- Job: hold the driven spindle of a tube laser's rotary axis in two 6005 bearings (25 x 47 x 12 mm), with a 39 mm spacer between their outer rings.
- Datum: the block's rear face; the spindle's axis is 38 mm over the deck it stands on.
- Deck below: M6 screws 24 and 56 mm ahead of the datum, and 5 mm dowels 40 mm ahead, all 29 mm each side of the axis.
- Belt housing on the rear face: M6 screws 18 mm each side of the axis and 27 mm above and below it; 5 mm dowels 30 mm each side, level with it.
- A chuck plate 70 mm across turns in front, its back 71 mm ahead of the datum.
- A motor's flank stands 50.5 mm beside the axis.
- Loads: 50 N on the jaws, 141 mm ahead of the datum; belt pull of 234 N, 17.6 mm behind it.
- Sparks and cutting dust reach the front.
- Yearly need: 300.

The two bearings must share one line, so both sit in a single 47.01 mm bore, made from the front in one setting. It stops at a 2 mm lip with a 41 mm opening. The block is milled from 6061 bar, 68 x 76 x 76 mm, which leaves 3 mm to the turning plate.

That length puts the bearing centres 51 mm apart. The belt then loads the rear one with 234 x (51 + 25.6) / 51 = 351 N, and the work loads the front one with 130 N. Both are small for a 6005.

A recess 64 mm across and 3.4 mm deep takes a 3 mm dust washer on three M3 screws. The outer rings stand 0.4 mm proud of its floor, so the washer always clamps them. The M6 threads are 15 mm deep and lie outside the bore. Two spare M4 holes are sunk in the motor side.

CAD program (build123d, mm):

```python
"""Headstock block: x runs back from the front face, so the datum, the rear face, lies at x = 68; z = 0 is the deck, and the motor is on the -y side."""

import math
from build123d import *

PITCH = {3: 0.5, 4: 0.7, 5: 0.8, 6: 1}
CBORE = {4: 8, 5: 10, 6: 11}
LEAD_IN = 0.5
DOWEL_D = 5
DOWEL_HOLE = 7
DOWEL_TIGHT = DOWEL_D - 0.03
DOWEL_DRILL = (4.8, DOWEL_HOLE + 0.6)
AXIS_H = 38  # spindle over the deck
HEAD_L = 68
HEAD_W = 2 * AXIS_H
MOUNT_HOLES, MOUNT_H, MOUNT_SINK = (7, 21), 59, 4  # spare M4 holes
BLOCK_SCREWS, BLOCK_DOWEL_X, BLOCK_Y = (12, 44), 28, 29  # from below
MAIN_BEARING = (25, 47, 12, 32)  # 6005
MAIN_DUST_D, MAIN_DUST_R, MAIN_LIP_D = 64, 27.5, 41
DUST_T, DUST_ANGLES, LIP_T = 3, (60, 180, 300), 2
DUST_SINK = DUST_T + 0.4  # the outer rings stand proud of the recess, so that the washer always clamps them
SEAT_OVER = 0.01
HOUSING_SCREWS, HOUSING_DOWEL_Y = (18, 27), 30  # about the spindle


def polar(r, angle):
    return r * math.cos(math.radians(angle)), r * math.sin(math.radians(angle))


def hole(d, depth):
    """A hole that goes down from each of the current locations."""
    Cylinder(d / 2, depth, align=(Align.CENTER, Align.CENTER, Align.MAX), mode=Mode.SUBTRACT)


def seat(d, depth, mouth=LEAD_IN):
    """A hole with a lead-in."""
    hole(d, depth)
    Cone(d / 2, d / 2 + mouth, mouth, align=(Align.CENTER, Align.CENTER, Align.MAX), mode=Mode.SUBTRACT)


def tapped(d, depth):
    """A blind thread, drilled two pitches deeper."""
    hole(d, depth)
    hole(d - PITCH[d], depth + 2 * PITCH[d])


def reamed(d):
    """A blind dowel hole."""
    seat(d, DOWEL_HOLE)
    hole(*DOWEL_DRILL)


def facing(origin, out, x_dir=(0, 0, 1)):
    return Location(Plane(origin, x_dir, out))


def underneath(x, y, z):
    return facing((x, y, z), (0, 0, -1), (1, 0, 0))


BLOCK_BOLTS = [(x, side * BLOCK_Y) for x in BLOCK_SCREWS for side in (-1, 1)]
BLOCK_DOWELS = [(BLOCK_DOWEL_X, side * BLOCK_Y) for side in (-1, 1)]
HOUSING_BOLTS = [(a * HOUSING_SCREWS[0], AXIS_H + b * HOUSING_SCREWS[1]) for a in (-1, 1) for b in (-1, 1)]
HOUSING_DOWELS = [(side * HOUSING_DOWEL_Y, AXIS_H) for side in (-1, 1)]
M3_DEEP = 7
M4_DEEP = 9
M6_DEEP = 15


def bearing_bore(length, bearing, dust_d, lip_d):
    """Going down from the current location: the dust washer's recess, one seat for both bearings, and the lip that they stop on."""
    seat(dust_d, DUST_SINK)
    hole(lip_d, length)
    with Locations((0, 0, -DUST_SINK)):
        seat(bearing[1] + SEAT_OVER, length - DUST_SINK - LIP_T)


with BuildPart() as block:
    Box(HEAD_L, HEAD_W, HEAD_W, align=(Align.MIN, Align.CENTER, Align.MIN))
    with Locations(facing((0, 0, AXIS_H), (-1, 0, 0))):
        bearing_bore(HEAD_L, MAIN_BEARING, MAIN_DUST_D, MAIN_LIP_D)
        with Locations(*[(*polar(MAIN_DUST_R, a), -DUST_SINK) for a in DUST_ANGLES]):
            tapped(3, M3_DEEP)
    with Locations(*[underneath(x, y, 0) for x, y in BLOCK_BOLTS], *[facing((HEAD_L, y, z), (1, 0, 0)) for y, z in HOUSING_BOLTS]):
        tapped(6, M6_DEEP)
    with Locations(*[underneath(x, y, 0) for x, y in BLOCK_DOWELS], *[facing((HEAD_L, y, z), (1, 0, 0)) for y, z in HOUSING_DOWELS]):
        reamed(DOWEL_TIGHT)
    with Locations(*[facing((x, -HEAD_W / 2, MOUNT_H), (0, -1, 0)) for x in MOUNT_HOLES]):
        hole(CBORE[4], MOUNT_SINK)
        tapped(4, MOUNT_SINK + M4_DEEP)

result = block.part
```
